This conductor links the top busbar to one breaker pole and its lower terminal.

Coordinates in mm: x from the housing seam, y back from the front, z up.

- A busbar jaw sits on plane y = 43, with a 2.5 mm rivet at x = -2.95, z = 101.
- The terminal's screw presses on plane y = 24.05 at z = 9.3; its cage, z 4.3 to 14.3, presses the wire from behind.
- Brazed to plane y = 41.5: a bracket (x -11.6 to -4.6, z 31 to 38) and an arc runner (x -11.6 to 2.3, up to z = 98).
- A resistor lead lies on plane z = 17.4, at x = -7.5, y up to 31.2.
- Adjusting keys pass upwards at x = ±8.1, y = 33.5.
- Walls at x = ±11.7 have 1.42 mm forks at y = 37.5, z = 16.65; the negative wall also at y = 42.25, z = 21, 29, 48 and 101.
- Above z = 22, keep 2 mm from a conductor at x = 4.6.
- Worst case: 70 A from the jaw, 35 A of it to the terminal.
- 60,000 a year.

One strip of 1.5 mm copper, bent twice, reaches all the connections without a joint in between.

- **Riser.** It is 13.9 mm wide, so 70 A gives 70 / 20.9 = 3.4 A/mm². Its edge at x = 2.3 leaves 2.3 mm to the neighbouring conductor. It ends 5 mm above the rivet, which leaves metal round the hole and fills the top fork.
- **Foot.** It widens to 23.2 mm to reach the forks in both walls. The 1.5 mm strip presses into their 1.42 mm gaps, so the bar sits without play. Two 3 mm holes pass the adjusting keys. The wide part ends 1 mm before the rear bend, so only the narrower strip is bent.
- **Tongue.** It is 11 mm wide and carries 35 / 16.5 = 2.1 A/mm². Screw and wire press on opposite faces, so it is squeezed rather than bent.
- **Making.** The part is pierced and blanked flat, then bent to an inside radius of 1.5 mm. Tin protects the contact faces; the brazing pads stay bare.

The model, in build123d:

```python
"""Feed bar L1."""

from build123d import *

PLAY = 0.1
INNER = 11.7
EDGE = INNER - PLAY
BAR_PITCH = 40
BARS = [101 - n * BAR_PITCH for n in range(3)]  # L1, L2, L3
STRIP = 1.5
JAW_W = 10.5
TONGUE_Y, RUN_Z, RISER_Y, RISER_X, STRIP_W = 24.8, 16.65, 42.25, 2.3, 11
FEED = [[(TONGUE_Y, 4.3), (TONGUE_Y, RUN_Z), (RISER_Y, RUN_Z), (RISER_Y, top)] for top in (BARS[0] + 5, 75, 53)]
FOOT_Y = (27.6, 39)
KEY_HOLE = 3
JAW_X = RISER_X - JAW_W / 2
JAW_RIVET = 2.5
BRACKET_W, BRACKET_Y = 7, RISER_Y - STRIP / 2
BRACKET_X = (BRACKET_W / 2 - EDGE, EDGE - BRACKET_W / 2)
ADJUSTER_Y = -8
KEY_Y = BRACKET_Y + ADJUSTER_Y


def side(x=0):
    return Plane.YZ.offset(x)


def front(y):
    return Plane.XZ.offset(-y)


def span(u0, v0, u1, v1, mode=Mode.ADD):
    """A rectangle between two corners."""
    Polygon((u0, v0), (u1, v0), (u1, v1), (u0, v1), align=None, mode=mode)


def disc(at, radius, mode=Mode.ADD):
    with Locations(at):
        Circle(radius, mode=mode)


def band(line, thickness, bend=1):
    """The edge of a strip along a centre line, bent with an inside radius of bend x thickness."""
    with BuildSketch() as edge:
        with BuildLine():
            FilletPolyline(*line, radius=(bend + 0.5) * thickness) if len(line) > 2 else Line(*line)
        trace(line_width=thickness)
    return edge.sketch


def strip(line, thickness, x0, x1, bend=1):
    with BuildPart() as part:
        with BuildSketch(side(x0)):
            add(band(line, thickness, bend))
        extrude(amount=x1 - x0)
    return part.part


def footed(line, x0, x1):
    """A strip whose foot spans the pole, pierced for the calibration key, and whose riser runs from x0 to x1."""
    with BuildPart() as part:
        add(strip(line, STRIP, x0, x1))
        with BuildSketch(Plane.XY.offset(line[0][1])):
            span(-EDGE, FOOT_Y[0], EDGE, FOOT_Y[1])
        extrude(amount=STRIP / 2, both=True)
        with Locations(*[(x, KEY_Y, line[0][1]) for x in BRACKET_X]):
            Cylinder(KEY_HOLE / 2, 2 * STRIP, mode=Mode.SUBTRACT)
    return part.part


n = 0

line, heel = FEED[n], (FOOT_Y[0], RUN_Z)
with BuildPart() as bar:
    add(strip([*line[:2], heel], STRIP, -STRIP_W / 2, STRIP_W / 2))  # tongue of the box terminal
    add(footed([heel, *line[2:]], -EDGE, RISER_X))
    with BuildSketch(front(RISER_Y)):
        disc((JAW_X, BARS[n]), (JAW_RIVET + PLAY) / 2)
    extrude(amount=STRIP, both=True, mode=Mode.SUBTRACT)

result = bar.part
```
